This is the housing of a zoom camera on a robot's tilting head, a flameproof chamber for 9.5 bar that is closed at both ends by lids with 20 mm long spigots of 99.9 mm diameter, whose gap in the bore is a flame path and may be 0.2 mm at most, measured on the diameter. From the tilt axis, which crosses the housing's middle, the camera reaches 78 mm forwards and 40 mm back, and the front window's inner face lies 3 mm behind the housing's front end; a 46 mm neck on the tilt axis is welded into the side towards the column, and a 22 mm lamp neck from below, 26 mm ahead of the axis. Each lid has four M3 screws on a 109 mm circle, at the top, bottom and sides in front and turned by 45° at the back, and 3 mm of metal must remain round any blind hole; it works outdoors, and 120 are needed a year.

Pressure hardly matters to a tube this small: 0.95 × 50 / 9 = 5.3 MPa round the wall. The lid screws set its thickness. An M3 thread with 3 mm of metal on both sides needs 9 mm, so the tube is 118 mm outside and 100 mm inside.

Each lid is pushed off with 0.95 × π/4 × 100² = 7.5 kN, or 1.9 kN per screw. The threads are 8 mm deep.

The tube is 170 mm long, 85 mm each way from the tilt axis. In front this puts the window 4 mm ahead of the lens. At the back it leaves room for plugs and cable, and equal ends help to balance the head.

I turn it from 304 tube, which welds to the necks and stands the weather bare. The bore has 0.7 mm chamfers at both ends to lead in the lids' O-rings. The two neck holes are cut through one wall only.

The bore's ends are flame paths. A general tolerance of ±0.3 mm would let the gap there grow to 0.1 + 0.3 = 0.4 mm from the bore alone, twice the limit, and welding the necks can pull the tube out of round. So I first leave the bore at 99 mm over the last 25 mm of each end, and bore these ends to 100 H7 after welding; their chamfers and screw holes are made in the same setting. I ask the lids' designer to have the spigots turned to 99.9 h7. The gap is then 0.1 + 0.035 + 0.035 = 0.17 mm at most.

The part in build123d (millimetres):

```python
"""Camera barrel. The origin is its middle, on the tilt axis; z points forward, y up, and the column lies toward -x."""

import functools
import math
from build123d import *

PITCH = {2: 0.4, 2.5: 0.45, 3: 0.5, 4: 0.7, 5: 0.8, 6: 1, 8: 1.25, 10: 1.5, 16: 1.5, 20: 1.5}  # M16 and M20 are gland threads
X, Y, Z = Vector(1, 0, 0), Vector(0, 1, 0), Vector(0, 0, 1)


def tan(degrees):
    return math.tan(math.radians(degrees))


def polar(r, degrees):
    return r * math.cos(math.radians(degrees)), r * math.sin(math.radians(degrees))


def circle_of(d, count, start=0):
    return [polar(d / 2, start + 360 * k / count) for k in range(count)]


def at_height(points, z):
    return [(x, y, z) for x, y in points]


BARREL_D = 118
BARREL_BORE = 100  # H7 for 25 from each end, bored after welding: the lids' flame paths
BARREL_HALF = 85
BARREL_PCD = 109
LAMP_NECK_AT = 26
LAMP_NECK_D = 22
NECK_D = 46
BARREL_SCREWS = circle_of(BARREL_PCD, 4, 45)
CAMERA_BEZEL_SCREWS = circle_of(BARREL_PCD, 4)


def aim(origin, z_dir, x_dir=None):
    """A place whose z axis points along z_dir."""
    return Plane(origin=origin, z_dir=z_dir, x_dir=x_dir or (Z if abs(Vector(z_dir).Z) < 0.9 else X)).location


def profile(*corners):
    """Half the section of a round piece, from corners (diameter, z) or (diameter, z, chamfer)."""
    spots, points = [Vector(c[0] / 2, c[1]) for c in corners], []
    for k, corner in enumerate(corners):
        beside = (spots[k - 1], spots[(k + 1) % len(spots)]) if len(corner) > 2 else ()
        points += [spots[k] + (other - spots[k]).normalized() * corner[2] for other in beside] or [spots[k]]
    with BuildSketch(Plane.XZ) as half:
        Polygon(*points, align=None)
    return half.sketch


@functools.cache
def tapped(d, depth):
    """A blind tapped hole, down from z = 0, with the tap drill's run-out under it."""
    core, floor = d - PITCH[d], -depth - 2 * PITCH[d]
    with BuildPart() as hole:
        revolve(profile((0, 0), (d, 0), (d, -depth), (core, -depth), (core, floor), (0, floor - core / 2 / tan(70))), Axis.Z)
    return hole.part


side = 1
front_screws = CAMERA_BEZEL_SCREWS

with BuildPart() as tube:
    revolve(profile((BARREL_BORE, -BARREL_HALF, 0.7), (BARREL_D, -BARREL_HALF), (BARREL_D, BARREL_HALF), (BARREL_BORE, BARREL_HALF, 0.7)), Axis.Z)
    with Locations(aim((-side * BARREL_D / 2, 0, 0), X * -side)):
        Hole(NECK_D / 2, BARREL_D / 2)
    with Locations(aim((0, -BARREL_D / 2, LAMP_NECK_AT), -Y)):
        Hole(LAMP_NECK_D / 2, BARREL_D / 2)
    with Locations(*at_height(front_screws, BARREL_HALF), *[aim((*spot, -BARREL_HALF), -Z) for spot in BARREL_SCREWS]):
        add(tapped(3, 8), mode=Mode.SUBTRACT)

result = tube.part
```
